We need a cover for the control housing on top of a laboratory oven. It closes the top and both sides, lifts straight up for service, and shows no screws on its sides.

Datum: middle of the back panel's inner face, at the level of the casing's top flanges, on which the cover rests.

- Casing 480 wide; its top flanges reach 30 inward.
- Deck between the cover's sides, 459 wide.
- Back panel: M4 screws from behind at (±230, 19), (±230, 130) and (0, 139), across and up.
- Front fascia, 480 wide and 149 high, its rear edge 369 forward; a narrow, even seam is wanted.
- Two brackets with M4 nuts, 343 forward and 218 each side; their tops are 148 up.
- Earth stud M4 through the rear at (-230, 104).

Indoor use, handling loads only. 400 a year.

The cover is a wide, visible skin with little load, so 1 mm DC01, laser-cut, folded and powder coated, is enough. Threads and the earth point are masked.

A single U forms the top and both sides, 480 wide and 149 high, so there is no seam on a visible face. It ends 368.5 mm forward and leaves 0.5 mm to the fascia. Each side turns in by 10 mm at the bottom. These lips stiffen the long edges and rest on the casing, and they pass the deck's edge by 0.5 mm when the cover is lifted.

At the back, three flanges of 20 mm turn inward from the sides and top. They carry five clinch nuts for the back panel's screws, so the sides stay plain. The flanges stop short of the corners, which the brake leaves open. Two 4.5 mm holes in the top take the screws into the brackets.

The top's front edge lies free over the 436 mm between these screws. Under its own weight a plain 1 mm strip of that span sags by 0.4 mm if its ends are held rigidly and by 2 mm if they can turn, and a hand presses it down further, which would leave the seam to the fascia uneven. So this edge has a flange of 10 mm, turned down along its middle 400 mm, between the brackets. With 20 mm of the top it forms an angle that sags by 0.15 mm, even if its ends can turn and it carries half of the top's weight. A hand's 20 N on its middle presses it down by 0.8 mm, and it springs back. A notch 1 mm wide at each end frees the bend. The gap to the fascia stays 0.5 mm; the bend rounds the top's edge by 2 mm along the flange, while the ends beside it stay square.

The part in build123d (millimetres):

```python
"""Control cover. Its origin lies 74.5 above the brief's datum, at half its height; x runs across, to the right as seen from the front, y up and z forward.
Neighbours are placed in the oven's frame, where x runs forward, y across and z up."""

from build123d import *

HEIGHT = 600
WIDTH = 480
SKIN = 1
SHEET = 1.5
REAR, FRONT = SKIN, 386  # x of the side panels' edges
SEAM = 451
SIDE_Y = WIDTH / 2
HEAD_Z = (SEAM + HEIGHT) / 2
REAR_LIP = 20
COVER_LIP = 10
EDGE_LIP, EDGE_SPAN, EDGE_RELIEF = 10, 400, 1  # flange under the top's front edge, between the brackets
LIP_SPAN = WIDTH - 2 * REAR_LIP - 4  # cross flanges lie between those of the sides
FASCIA_D, SEAM_GAP = 16, 0.5
FASCIA_X = FRONT - SHEET  # back of the fascia's face
DECK_L = FRONT - FASCIA_D - SEAM_GAP - REAR
GUSSET_L = 64
GUSSET_Y = 228
BACK_SCREW_Y = 230
UPPER_SCREW_Z = (470, 581)
DECK_SCREW_Y = 218
GUSSET_SCREWS = (9, 38)
EARTH_XY = [(75, -95), (100, -30), (350, -153), (350, -192), (50, -210)]  # for cord, chamber, supply, fascia and cover
CASING_EARTH_X, FASCIA_EARTH, COVER_EARTH_Z = 306, (350, 545), 555
CLEAR = {3: 3.4, 4: 4.5, 5: 5.5, 6: 6.6, 8: 9}  # clearance holes
CLINCH = {3: (4.2, 6.3, 1.5), 4: (5.4, 7.9, 2), 5: (6.4, 8.7, 2), 6: (8.7, 11, 4)}  # clinch nuts: hole, body, height
ON = (Align.CENTER, Align.CENTER, Align.MIN)
FORE, AFT, LEFT, RIGHT, UP, DOWN = (1, 0, 0), (-1, 0, 0), (0, -1, 0), (0, 1, 0), (0, 0, 1), (0, 0, -1)


def facing(way, x, y, z):
    """A frame at x, y, z whose z axis points that way; on an upright face its y axis points up."""
    across = {FORE: RIGHT, AFT: LEFT, LEFT: FORE, RIGHT: AFT, UP: FORE, DOWN: FORE}[way]
    return Plane((x, y, z), x_dir=across, z_dir=way).location


BOTH = (-1, 1)
COVER_AT = facing(FORE, REAR, 0, HEAD_Z)
EARTH_ON = {"Deck-1": [Pos(*xy, SEAM) for xy in EARTH_XY], "Front panel-1": [Pos(CASING_EARTH_X, DECK_SCREW_Y, SEAM - SHEET)],
            "Fascia gusset-1": [facing(RIGHT, FASCIA_EARTH[0], -GUSSET_Y, FASCIA_EARTH[1])], "Control cover-1": [facing(FORE, REAR, -BACK_SCREW_Y, COVER_EARTH_Z)]}
COVER_BACK_SEATS = [*(facing(AFT, 0, s * BACK_SCREW_Y, z) for s in BOTH for z in UPPER_SCREW_Z), facing(AFT, 0, 0, HEIGHT - REAR_LIP / 2)]
COVER_TOP_SEATS = [facing(UP, FASCIA_X - GUSSET_L + sum(GUSSET_SCREWS) / 2, s * DECK_SCREW_Y, HEIGHT) for s in BOTH]


def own(frame, places):
    """Places in the product, as the piece that stands at frame has them."""
    return [frame.inverse() * place for place in places]


def nearest(sketch, *points):
    """The corners of a sketch that lie at these points."""
    return [sketch.vertices().sort_by_distance((x, y, 0))[0] for x, y in points]


def folded(points, t, r=0):
    """The section of a sheet with square bends: the points follow one face, and the metal lies to their left."""
    r = r or t
    path = [Vector(p) for p in points]
    lefts = [Vector(UP).cross((b - a).normalized()) for a, b in zip(path, path[1:])]
    other = [p + n * t for p, n in zip(path, [lefts[0], *(a + b for a, b in zip(lefts, lefts[1:])), lefts[-1]])]
    with BuildSketch() as section:
        Polygon(*[(p.X, p.Y) for p in path + other[::-1]], align=None)
        for k in range(1, len(path) - 1):
            outer, inner = (path[k], other[k]) if lefts[k - 1].cross(lefts[k]).Z > 0 else (other[k], path[k])
            fillet(nearest(section, (inner.X, inner.Y)), r)
            fillet(nearest(section, (outer.X, outer.Y)), r + t)
    return section.sketch


def flange(span, high, t, wide=0, lip=0):
    """A flange folded up along the y axis, its outer face on x = 0; above the bend it may be wider, or turn in as a lip."""
    with BuildPart() as fold:
        with BuildSketch(Plane.XZ):
            add(folded([(-3 * t, 0), (0, 0), (0, high)] + ([(-lip, high)] if lip else []), t))
        extrude(amount=span / 2, both=True)
        if wide:
            with Locations((-t / 2, 0, 2 * t)):
                Box(t, wide, high - 2 * t, align=ON)
    return fold.part


half = (HEIGHT - SEAM) / 2
with BuildPart() as cover:
    with BuildSketch(Plane.XY.offset(2 * SKIN)):
        add(folded([(SIDE_Y - COVER_LIP, -half), (SIDE_Y, -half), (SIDE_Y, half), (-SIDE_Y, half), (-SIDE_Y, -half), (COVER_LIP - SIDE_Y, -half)], SKIN))
    extrude(amount=DECK_L - 2 * SKIN)
    with Locations([Plane((s * SIDE_Y, 0, 0), x_dir=DOWN, z_dir=(-s, 0, 0)) for s in BOTH]):
        add(flange(2 * half - 8 * SKIN, REAR_LIP, SKIN))
    with Locations(Plane((0, half, 0), x_dir=DOWN, z_dir=LEFT)):
        add(flange(LIP_SPAN, REAR_LIP, SKIN))
    with Locations((0, half, DECK_L)):  # room for the front flange's bend, and a relief at each end
        Box(EDGE_SPAN + 2 * EDGE_RELIEF, 4 * SKIN, 4 * SKIN + EDGE_RELIEF, mode=Mode.SUBTRACT)
    with Locations(Plane((0, half, DECK_L), x_dir=UP, z_dir=LEFT)):  # keeps the seam to the fascia even
        add(flange(EDGE_SPAN, EDGE_LIP, SKIN))
    with Locations(own(COVER_AT, COVER_BACK_SEATS)):
        Cylinder(CLINCH[4][0] / 2, 8, mode=Mode.SUBTRACT)
    with Locations(own(COVER_AT, COVER_TOP_SEATS)):
        Cylinder(CLEAR[4] / 2, 4, mode=Mode.SUBTRACT)
    with Locations(own(COVER_AT, EARTH_ON["Control cover-1"])):
        Cylinder(4 / 2, 4, mode=Mode.SUBTRACT)

result = cover.part
```
